Rotor, gear pinion and cooling fan of a 0.37 kW motor share one shaft, turning at 1,380 rpm. Stations in mm from the pinion end:

- 3 to 17: pinion, bore 11, 4 mm keyway.
- 23.5 to 30.5 and 213 to 220: lip seals for 14 mm tracks.
- 34 to 45 and 199 to 210: ball bearings, bore 15, inner rings 21 over the shoulder. The front one locates the shaft both ways; the rear one floats.
- 105 to 180: rotor core, bore 20, dropped on from the rear at 250 °C.
- 222 to 240: plastic fan. Its bore narrows rearward from 12.27 to 11.91, with a flat 5 from the axis.

Torque is 2.6 N m, doubled at starting. The pinion pushes sideways with 244 N at station 10. The rotor runs 0.3 mm from the stator. Oil lies ahead of the seals, damp air behind. Make 5,000 a year.

Everything slides on from one end or the other, so the diameters fall both ways from a 23 mm middle. It is turned C45, hardened at the oil seal. The seats are ground, because the 0.3 mm air gap leaves little room for run-out.

The rotor seat is 20.03 mm. At 250 °C the core's bore grows by 20 x 12e-6 x 230 = 0.055 mm, so it drops on against the 23 mm shoulder and grips when cold. The starting torque is only 520 N at that surface, so it needs no key.

Both bearings stop against 19 mm shoulders, which stay within their inner rings. A circlip holds the front one from the other side. The seal tracks are 14 mm, so the bearings pass over them freely.

The fan's seat tapers from 12.36 to 12 mm, which keeps an even 0.09 mm grip along the moulded bore. A flat drives the fan and a circlip keeps it on.

CAD program (OpenSCAD, mm):

```openscad
// Motor shaft, with its pinion end at z = 0. The stations below count from a point 104 mm ahead of that end.

$fn = 96;

GRIP = 0.02;
ROTOR_GRIP = 0.03;
K6 = 0.01;  // bearing seats lie this much over their nominal size
EDGE = 0.5;
BEARING_BORE = 15;  // 6202, ISO 15
BEARING_W = 11;
CLIP_FLOORS = [10.5, 14.3, 11.5];  // DIN 471, for shafts of 11, 15 and 12
KEY_W = 4;
KEY_DEPTH = 2.5;  // DIN 6885: depth in shaft
KEY_L = 10;
KEY_X = 114;
CLIP_PLAY = 0.1;
MOTOR_TRACK = 14;
PINION_X = 107;
PINION_W = 14;
PINION_BORE = 11;
PINION_END = PINION_X + PINION_W;
FRAME_X = 192;
HUB_END_X = 154;
DRIVE_BEARING_X = 138;
FRAME_L = 110;
SHIELD_X = FRAME_X + FRAME_L;
STACK_X = 209;
STACK_L = 75;
ROTOR_BORE = 20;
REAR_BEARING_X = SHIELD_X + 1;
FAN_X = 326;
FAN_HUB_L = 18;
FAN_BORE = 12;
FAN_FLAT = 5;
FLAT_FROM = 3;
FAN_TAPER = 0.18;  // the seat is turned to the draft of the moulded bore
FAN_CLIP_X = FAN_X + FAN_HUB_L + CLIP_PLAY;

START = PINION_X - 3;

// [diameter, end, ground]
STEPS = [
    [PINION_BORE + GRIP, PINION_END, true],
    [MOTOR_TRACK, DRIVE_BEARING_X - 3, true],
    [BEARING_BORE + K6, DRIVE_BEARING_X + BEARING_W, true],
    [19, HUB_END_X + 2, false],
    [23, STACK_X, false],  // the hot rotor core drops against this shoulder
    [ROTOR_BORE + ROTOR_GRIP, STACK_X + STACK_L + 2, true],
    [19, REAR_BEARING_X, false],
    [BEARING_BORE + K6, REAR_BEARING_X + BEARING_W + 1, true],
    [MOTOR_TRACK, FAN_X, true],
    [FAN_BORE + 2 * FAN_TAPER, FAN_X + FAN_HUB_L, false],
    [FAN_BORE, FAN_X + FAN_HUB_L + 3, false],
];
LAST = len(STEPS) - 1;
END = STEPS[LAST][1];

// [floor diameter, x]
CLIP_GROOVES = [
    [CLIP_FLOORS[0], PINION_X - 1 - CLIP_PLAY],
    [CLIP_FLOORS[1], DRIVE_BEARING_X - 1 - CLIP_PLAY],
    [CLIP_FLOORS[2], FAN_CLIP_X],
];

// [x, depth, length]
CONES = [
    [PINION_END, 0.8, 3],
    [FAN_X, 1.5, 4],
    [FAN_X + FAN_HUB_L, FAN_TAPER, FAN_HUB_L],
];

RELIEF_W = 1.1;
RELIEF_DEPTH = 0.2;
CENTRE_D = 4;
CENTRE_DEPTH = CENTRE_D / 2 / tan(30);

function cone_at(x) = [for (c = CONES) if (c[0] == x) c][0];

// [depth, length] of what is taken off an outer corner; a low step is all lead-in.
function corner(step, at_end, cone) =
    cone && step > 0 ? [min(cone[1], step), cone[2]]
    : let (c = step < 1.2 ? max(step, 0) : EDGE * (at_end ? 2 : 1)) [c, c];

// [r, x] from end to end.
function shaft_profile() = [
    for (i = [0 : LAST])
        let (
            r = STEPS[i][0] / 2,
            before = i > 0 ? STEPS[i - 1][0] / 2 : 0,
            after = i < LAST ? STEPS[i + 1][0] / 2 : 0,
            start = i > 0 ? STEPS[i - 1][1] : START,
            end = STEPS[i][1],
            rise = corner(r - before, i == 0, cone_at(start)),
            fall = corner(r - after, i == LAST, cone_at(end))
        )
        each [
            [r - rise[0], start],
            [r, start + rise[1]],
            [r, end - fall[1]],
            [r - fall[0], end]
        ]
];

// [floor diameter, x] of the circlip grooves, and of the reliefs where a ground seat meets its shoulder.
function shaft_grooves() = [
    each CLIP_GROOVES,
    for (i = [0 : LAST - 1])
        let (
            d1 = STEPS[i][0],
            d2 = STEPS[i + 1][0],
            x = STEPS[i][1]
        )
        if ((d1 < d2 && STEPS[i][2]) || (d2 < d1 && STEPS[i + 1][2]))
            [round(min(d1, d2)) - 2 * RELIEF_DEPTH, d1 < d2 ? x - RELIEF_W : x]
];

module turned_shaft() {
    rotate_extrude()
        difference() {
            polygon([
                [0, START + CENTRE_DEPTH],
                [CENTRE_D / 2, START],
                each shaft_profile(),
                [CENTRE_D / 2, END],
                [0, END - CENTRE_DEPTH]
            ]);
            for (g = shaft_grooves())
                translate([g[0] / 2, g[1]])
                    square([20, RELIEF_W]);
        }
}

module keyway() {
    translate([PINION_BORE / 2 - KEY_DEPTH, 0, KEY_X])
        rotate([90, 0, 90])
            linear_extrude(PINION_BORE / 2)
                hull()
                    for (side = [-1, 1])
                        translate([0, side * (KEY_L - KEY_W) / 2])
                            circle(d = KEY_W);
}

module fan_flat() {
    translate([FAN_FLAT, -FAN_BORE, FAN_X + FLAT_FROM])
        cube([FAN_BORE - FAN_FLAT, 2 * FAN_BORE, 2 * FAN_HUB_L - FLAT_FROM]);
}

translate([0, 0, -START])
    difference() {
        turned_shaft();
        keyway();
        fan_flat();
    }
```
